Fume enters the filter cabinet of a mobile downdraft welding table through its roof, on which the suction table is bolted. Datum: the cabinet's mid-width, front plane and top.

- The cabinet is 664 × 594 mm. The roof lies against the underside of its top flanges, which are 1.5 mm thick and 30 wide at the sides and back.
- Three outlets above, 516 × 82 mm each, are centred 123, 300 and 477 back.
- A gasket 2.5 mm thick lies on the roof, 32 to 48 mm inside the cabinet's four outer planes. The table's floor presses it, level with the cabinet's top.
- M8 bolts come from above at x = ±314; 87, 297 and 507 back.
- The door's seal bears on the front plane between jambs at x = ±302, 18 to 28 down.
- Filters slide out below 52 down.

Work of 150 kg may stand 331 mm beyond one side wall. Annual quantity: 400.

The roof has to pass the air of three outlets, carry a gasket and anchor the table. It is 1.5 mm DC01, laser cut, folded once and powder coated.

Lying under the flanges puts it 1.5 mm below the cabinet's top, so the table's floor squeezes the gasket from 2.5 to 1.5 mm.

The window measures 560 × 490 mm. It leaves all three outlets open and ends 4 mm inside the gasket, which keeps its full seat.

The front edge folds down 36 mm as a header for the door. It reaches 9.5 mm below the seal's strip and stays 14.5 mm above the filters.

Six 10.5 mm holes take M8 weld nuts from below, so the table's bolts can be driven from above. Work beyond one wall pulls on the bolts at the other, 646 mm away, with 150 × 9.81 × 331/646 = 754 N. That is 251 N for each of three bolts, before the table's own weight is counted.

The part in FreeCAD (millimetres):

```python
"""Roof. Its top is z = 0, 1.5 below the cabinet's top; y = 0 lies 278 behind the cabinet's front plane. Its front fold is the door's header"""

import FreeCAD as App
import Part
from FreeCAD import Vector
from math import radians, sin

SHEET = 1.5
SEAM = 0.2  # between folded edges that are welded
WELD_NUT_HOLE = 10.5
HALF_W = 332
FRONT_Y = -278
BACK_Y = 316
MID_Y = (FRONT_Y + BACK_Y) / 2
JAMB = 30
JOINT_BOLTS = [(x, MID_Y + y) for x in (-314, 314) for y in (-210, 0, 210)]
HEADER_H = 36
ROOF_WINDOW = (560, 490)
WINDOW_R = 10


def flange(x, y, height, t):
    """A fold down from the sheet's front edge, from -x to x, with its outside at y."""
    hinge = Vector(-x, y + 2 * t, -2 * t)

    def at(off, up):
        return hinge + Vector(0, -off, up)

    outer, inner = 2 * t, t
    c = sin(radians(45))
    tip = 2 * t - height
    section = Part.Wire([
        Part.Arc(at(0, outer), at(outer * c, outer * c), at(outer, 0)).toShape(),
        Part.LineSegment(at(outer, 0), at(outer, tip)).toShape(),
        Part.LineSegment(at(outer, tip), at(inner, tip)).toShape(),
        Part.LineSegment(at(inner, tip), at(inner, 0)).toShape(),
        Part.Arc(at(inner, 0), at(inner * c, inner * c), at(0, inner)).toShape(),
        Part.LineSegment(at(0, inner), at(0, outer)).toShape(),
    ])
    return Part.Face(section).extrude(Vector(2 * x, 0, 0))


def drill(shape, points, d, depth=4):
    """Holes through the sheet at these points."""
    return shape.cut([Part.makeCylinder(d / 2, 2 * depth, Vector(x, y, -depth)) for x, y in points])


def windows(shape, points, size, depth=4):
    """Openings with round corners through a level sheet at these points."""
    w, h = size
    punch = Part.makeBox(w, h, 2 * depth, Vector(-w / 2, -h / 2, -depth))
    upright = [e for e in punch.Edges if abs(e.Vertexes[0].Z - e.Vertexes[1].Z) > depth]
    punch = punch.makeFillet(WINDOW_R, upright)
    return shape.cut([punch.translated(Vector(x, y, 0)) for x, y in points])


INNER_X = HALF_W - 2 * SHEET  # where a wall's bends begin
TONGUE_X = HALF_W - JAMB - SEAM  # a deck's front fold lies between the jambs

web_y = FRONT_Y + 2 * SHEET
part = Part.makeBox(2 * INNER_X, BACK_Y - 3 * SHEET - web_y, SHEET, Vector(-INNER_X, web_y, -SHEET))
part = part.fuse(flange(TONGUE_X, FRONT_Y, HEADER_H, SHEET)).removeSplitter()
part = windows(part, [(0, MID_Y)], ROOF_WINDOW)
part = drill(part, JOINT_BOLTS, WELD_NUT_HOLE)

result = part
Part.show(result)
```
